- Moving seal of a quick-dump air valve. Datum: the joint between body and cover.
- Seat: 7 mm below the datum, 29 mm bore, 36 mm outside.
- Rim: clamped in a recess of 41 mm radius, 2 mm deep, with a groove at its edge 3 mm wide and 4 mm deep. The chamber inside has 36 mm radius.
- A side pocket of 6.5 mm radius lies round the bleed point, at 44.5 mm radius and 157°. A 2 mm eyelet goes through there.
- The middle lifts 6.5 mm and carries a dished steel plate 46 mm across and 2 mm thick, with a 3 mm upturned edge. A pip 2 mm high is pressed up in the plate's middle, hollow below to a 7 mm radius.
- A 0.3 mm nylon ply is to be buried in it to take the pull.
- Up to 10 bar, wet and slightly oily air, -20 to 70 °C.
- 4,000 a year.

Oily air and the cold point to nitrile rubber. It is compression moulded round the ply and straight onto the primed plate, so there is no fastener to leak.

The web is only 2 mm thick so that it bends easily. It is moulded as a cone with its middle 3.5 mm below the rim. The 6.5 mm lift carries it through to 3 mm above, and its length hardly changes. Moulded flat, the 10.5 mm span would have to stretch by 18 %, which the nylon can't do.

A pad 40 mm across and 2 mm thick covers the seat with 2 mm to spare all round, and is squeezed by 0.5 mm. A rubber cup 48 mm across holds the plate by its edge.

The rim's bead is 4.7 mm high in a 4 mm groove. That 15 % of squeeze seals the joint and keeps the web from pulling out. A tab carries the bleed hole.

CAD program (FreeCAD, mm):

```python
"""Diaphragm. Moulded in one with its seat pad and bead, round the ply, and vulcanised to the backing plate.

z points to the cover, and z = 0 is the underside of the web's flat middle: 5.5 mm below the joint between body and cover when the valve is shut.
FLANGE_Z (that joint) and SEAT_Z are heights above the axis of the valve's ports.
"""

from math import atan2, cos, pi, radians, sin, sqrt
import FreeCAD as App
import Part
from FreeCAD import Vector

FLANGE_Z = 26
BLEED_R, BLEED_ANGLE = 44.5, 157
EYELET_HOLE = 1.8
CHAMBER_R = 36
SEAT_Z = 19
RECESS_R, RECESS_H, RIM_T, TAB_R, TAB_BLEND = 41, 2, 2.3, 6.5, 4
BEAD_W = 2
BEAD_H = 4.7
LIFT = 6.5
MEMBRANE_T, MEMBRANE_PLAY, PAD_D, PAD_T, PAD_SQUEEZE, CUP_D = 2, 0.8, 40, 2, 0.5, 48
PLY_T, PLY_EDGE = 0.3, 2  # its edge lies so far inside the recess
PLATE_D, PLATE_T, PLATE_R, PIP_R, PIP_H = 46, 2, 3, 7, 2
MEMBRANE_Z = SEAT_Z - PAD_SQUEEZE + PAD_T
RIM_Z = FLANGE_Z - RECESS_H - MEMBRANE_Z  # the web is moulded as a cone this deep, so that the lift doesn't stretch the ply


def polar(radius, angle):
    return radius * cos(radians(angle)), radius * sin(radians(angle))


def turned(*points):
    """A solid of revolution about z through (radius, z) points."""
    profile = Part.makePolygon([Vector(r, 0, z) for r, z in points + points[:1]])
    return Part.Face(profile).revolve(Vector(0, 0, 0), Vector(0, 0, 1), 360)


def edges_at(shape, z):
    """The edges centred at the height z."""
    return [e for e in shape.Edges if abs(e.CenterOfMass.z - z) < 0.01]


BLEED = polar(BLEED_R, BLEED_ANGLE)


def towards_bleed(curves, height):
    """Extrudes a closed outline, drawn along x, after turning it towards the bleed hole."""
    face = Part.Face(Part.Wire([c.toShape() for c in curves]))
    return face.rotated(Vector(0, 0, 0), Vector(0, 0, 1), BLEED_ANGLE).extrude(Vector(0, 0, height))


def radial_slot(inner, outer, width, height):
    """A slot towards the bleed hole, its end centres at the radii inner and outer."""
    r = width / 2
    a, b = Vector(inner, -r, 0), Vector(outer, -r, 0)
    c, d = Vector(outer, r, 0), Vector(inner, r, 0)
    return towards_bleed(
        [
            Part.LineSegment(a, b),
            Part.Arc(b, Vector(outer + r, 0, 0), c),
            Part.LineSegment(c, d),
            Part.Arc(d, Vector(inner - r, 0, 0), a),
        ],
        height,
    )


def membrane_outline(play, height):
    """A disc with the tab that carries the bleed hole."""
    reach = RECESS_R - play
    tab = TAB_R - play
    blend = TAB_BLEND + play

    # centre of the blend between disc and tab
    y = tab + blend
    x = sqrt((reach + blend) ** 2 - y**2)
    slope = atan2(y, x)
    middle = (slope + pi + 1.5 * pi) / 2

    on_disc = Vector(reach * cos(slope), reach * sin(slope), 0)
    on_blend = Vector(x + blend * cos(middle), y + blend * sin(middle), 0)
    on_tab = Vector(x, tab, 0)
    tab_end = Vector(BLEED_R, tab, 0)

    def across(p):
        return Vector(p.x, -p.y, 0)

    return towards_bleed(
        [
            Part.Arc(on_disc, Vector(-reach, 0, 0), across(on_disc)),
            Part.Arc(across(on_disc), across(on_blend), across(on_tab)),
            Part.LineSegment(across(on_tab), across(tab_end)),
            Part.Arc(across(tab_end), Vector(BLEED_R + tab, 0, 0), tab_end),
            Part.LineSegment(tab_end, on_tab),
            Part.Arc(on_tab, on_blend, on_disc),
        ],
        height,
    )


def rim_band(play, width, height):
    """A band along the diaphragm's outline."""
    return membrane_outline(play, height).cut(membrane_outline(play + width, height))


def membrane_form(web, rim, base):
    """All between the plane base and the diaphragm's underside, raised by web and rim: a flat middle, a cone that snaps through, a flat rim."""
    return turned((0, base), (0, web), (CUP_D / 2, web), (CHAMBER_R - 1.5, RIM_Z + web), (CHAMBER_R - 0.5, RIM_Z + rim), (2 * CHAMBER_R, RIM_Z + rim), (2 * CHAMBER_R, base))


def plate_form(inset, top):
    """The solid inside the backing plate's outer face, less inset, up to top."""
    pip = Part.makeSphere(PIP_R + inset, Vector(0, 0, PIP_H - PIP_R))
    plate = Part.makeCylinder(PLATE_D / 2 - inset, top - inset, Vector(0, 0, inset))
    plate = plate.makeFillet(PLATE_R + PLATE_T - inset, edges_at(plate, inset))
    plate = plate.cut(pip)
    pip_edge = min(edges_at(plate, inset), key=lambda e: e.Length)
    return plate.makeFillet(2 * PLATE_T - inset, [pip_edge])


PLY_Z = (MEMBRANE_T - PLY_T) / 2


def ply_outline(height):
    """A notch in its tab locates it on the mould's bleed pin."""
    return membrane_outline(PLY_EDGE, height).cut(radial_slot(BLEED_R, BLEED_R + TAB_R, EYELET_HOLE, height))


def make_ply():
    """Nylon fabric in the middle of the rubber, from bead to bead: it carries the web's pull."""
    ply = ply_outline(LIFT).common(membrane_form(PLY_Z + PLY_T, PLY_Z + PLY_T, -1))
    return ply.cut(membrane_form(PLY_Z, PLY_Z, -1))


bead = rim_band(MEMBRANE_PLAY, BEAD_W, BEAD_H - RIM_T)
bead = bead.makeFillet(0.8, edges_at(bead, 0))
bead.translate(Vector(0, 0, RIM_Z + RIM_T - BEAD_H))

pad = Part.makeCylinder(PAD_D / 2, PAD_T, Vector(0, 0, -PAD_T))
cup = Part.makeCylinder(CUP_D / 2, MEMBRANE_T + PLATE_T + PLATE_R)
bleed_hole = Part.makeCylinder(EYELET_HOLE / 2, LIFT, Vector(*BLEED))

plate = plate_form(0, 10)
plate.translate(Vector(0, 0, MEMBRANE_T))

membrane = membrane_outline(MEMBRANE_PLAY, LIFT).common(membrane_form(MEMBRANE_T, RIM_T, -1))
membrane = membrane.cut(membrane_form(0, 0, -1))
membrane = membrane.fuse(pad).fuse(cup)
membrane = membrane.makeFillet(1, edges_at(membrane, MEMBRANE_T))
membrane = membrane.fuse(bead).cut(plate).cut(make_ply()).cut(bleed_hole)

result = membrane.removeSplitter()
Part.show(result)
```
